An upright feed mixer's auger is a rising spiral of plates round a core tube Ø273. This plate fills one fifth of a turn, 72°. Its lower edge is level and radial and meets the plate before it, with the corner at 370 mm radius. Its upper edge is also level and radial, 66 mm higher, with the corner at 350 mm, where the next plate begins. Both neighbours are 8 mm thick, and all are joined to the core and to each other. Feed slides up it at 30 rpm; a jammed lump can put the auger's full 3.3 kN m on its outer corner, about 8.9 kN. The maker needs 40 a year and has no press tools.

A true helical surface would have to be pressed. One straight fold gives a plate that still ends in two level radial edges, so it is laser-cut from 7.94 mm S355 and bent once on the press brake.

The fold runs from near the core, about half way round the plate, to near the leading corner. It parts a riser at about 32° from a wide tread at about 8°, a bend of some 31° at 12 mm inside radius. The bend starts about 7 mm off the tube, which leaves a small relief there.

The inner edge is cut to the ellipses in which the tilted panels meet the tube, with 0.2 mm of clearance for the weld. Both radial edges are set back a little, so that neighbours touch corner to corner and leave a V for the weld.

With 8.9 kN at the outer corner, 233 mm from the core, the root sees about 60 MPa in its own plane. But the push is level and the plate climbs at 21° on average along the tube, so 3.2 kN of it also bends the root across its thickness, with 0.75 kN m. Alone, the folded plate has a section modulus of about 2.2 cm³ against that and would see another 340 MPa, which takes it past its yield of 355 MPa. It holds only with its neighbours: joined to the plate before it, which shares that corner, it has about 4.5 cm³ and sees some 170 MPa. So that seam must be welded along its whole length.

The part in build123d (millimetres):

```python
"""Flight j."""

import math
from build123d import *

T2 = 1.9
T3 = 3.42
T5 = 4.76
T8 = 7.94
T10 = 9.53
BEND_R = {T2: 2, T3: 4, T5: 6, T8: 12, T10: 19}
CLEAR = {3: 3.4, 4: 4.5, 5: 5.5, 6: 6.6, 8: 9, 10: 11, 12: 13.5, 16: 17.5}  # clearance holes
CORE_D = 273.05
FLIGHT_ANGLE = 72
FLIGHT_RS = (685, 660, 590, 530, 490, 460, 435, 410, 390, 370, 350, 335, 320, 305, 290)  # corners, from the floor up
FLIGHT_RISES = (45,) + (66,) * 13
FOLD_INSIDE, FOLD_PAST, RISER_SLOPE = 110, 150, 32
KNIFE_FLIGHTS = (2, 4, 6, 8, 10)
KNIFE_HOLES = ((-205, 30), (-145, 30), (-85, 30))
UP = (0, 0, 1)
HANGING = (Align.CENTER, Align.CENTER, Align.MAX)
SIDES = (-1, 1)


def sin(angle):
    return math.sin(math.radians(angle))


def cos(angle):
    return math.cos(math.radians(angle))


def tan(angle):
    return math.tan(math.radians(angle))


def at(point, way=UP, x=None):
    """A place whose z axis points the given way."""
    return Plane(origin=point, z_dir=way, x_dir=x).location


def outline(*points):
    """A polygon in the sketch, whichever way round its corners are given."""
    area = sum(a[0] * b[1] - b[0] * a[1] for a, b in zip(points, points[1:] + points[:1]))
    Polygon(*(points if area > 0 else points[::-1]), align=None)


def flight_corners(k):
    """A flight runs from a level edge on +x to a higher one a fifth of a turn on. One fold, from near the core
    to near the leading corner, parts a steep riser from a wide tread. Gives both corners and both ends of the fold."""
    ray, rise = Vector(cos(FLIGHT_ANGLE), sin(FLIGHT_ANGLE)), Vector(0, 0, FLIGHT_RISES[k])
    lead, trail = Vector(FLIGHT_RS[k], 0), ray * FLIGHT_RS[k + 1] + rise
    inner, past = ray * FOLD_INSIDE + rise, Vector(FLIGHT_RS[k] + FOLD_PAST, 0)
    share = (lead - past).cross(trail - lead).Z / (inner - past).cross(trail - lead).Z
    return lead, trail, inner, past + (inner - past) * share


def knife_place(k):
    """On the tread's top at its trailing corner; x runs along the outer edge."""
    _, trail, inner, outer = flight_corners(k)
    normal = (outer - inner).cross(trail - inner).normalized()
    return at(trail + normal * (T8 / 2), normal, trail - outer)


k = 9

lead, trail, inner, outer = flight_corners(k)
fold, middle_r = (outer - inner).normalized(), BEND_R[T8] + T8 / 2
riser, tread = (lead - inner).cross(fold).normalized(), fold.cross(trail - inner).normalized()
angle = riser.get_angle(tread)
setback, length = middle_r * tan(angle / 2), (outer - inner).length
gap = T8 / 2 * tan((RISER_SLOPE - tread.get_angle(Vector(UP))) / 2) + 0.07  # neighbours meet corner to corner and leave a V for the weld
clear_r = CORE_D / 2 + setback + 3
start = next(s for s in range(200) if math.hypot((inner + fold * s).X, (inner + fold * s).Y) > clear_r)
with BuildPart() as plate:
    for normal, side, corner in ((riser, -1, lead), (tread, 1, trail)):
        plane = Plane(origin=inner, x_dir=fold, z_dir=normal)
        flat = lambda p: (plane.to_local_coords(p).X, plane.to_local_coords(p).Y)
        centre = Vector(0, 0, corner.Z)
        seam = normal.cross(corner - centre).normalized() * (-side * gap)
        slope = Vector(normal.X, normal.Y, (normal.Z ** 2 - 1) / normal.Z).normalized()
        with BuildSketch(plane, mode=Mode.PRIVATE) as panel:
            root = centre + (corner - centre).normalized() * (CORE_D / 2 - 8)
            outline(flat(corner + seam), flat(root + seam), (start - 60, side * (setback + T8)), (start, side * (setback + T8)), (start, side * setback), (length, side * setback))
            with Locations(*[flat(centre + slope * (s * T8 / 2 * slope.Z / normal.Z)) for s in SIDES]):
                Ellipse((CORE_D / 2 + 0.2) / normal.Z, CORE_D / 2 + 0.2, rotation=math.degrees(math.atan2(slope.dot(plane.y_dir), slope.dot(fold))), mode=Mode.SUBTRACT)
        extrude(panel.sketch.faces().sort_by(SortBy.AREA)[-1], amount=T8 / 2, both=True)
    into_riser = fold.cross(riser)
    with BuildSketch(Plane(origin=inner + into_riser * setback, x_dir=fold, z_dir=into_riser)):
        with Locations(((start + length) / 2, 0)):
            Rectangle(length - start, T8)
    revolve(axis=Axis(inner + into_riser * setback - riser * middle_r, -fold), revolution_arc=angle)
    if k in KNIFE_FLIGHTS:
        with Locations(*[knife_place(k) * Pos(x, y) for x, y in KNIFE_HOLES]):
            Cylinder(CLEAR[10] / 2, T8, align=HANGING, mode=Mode.SUBTRACT)

result = plate.part
```
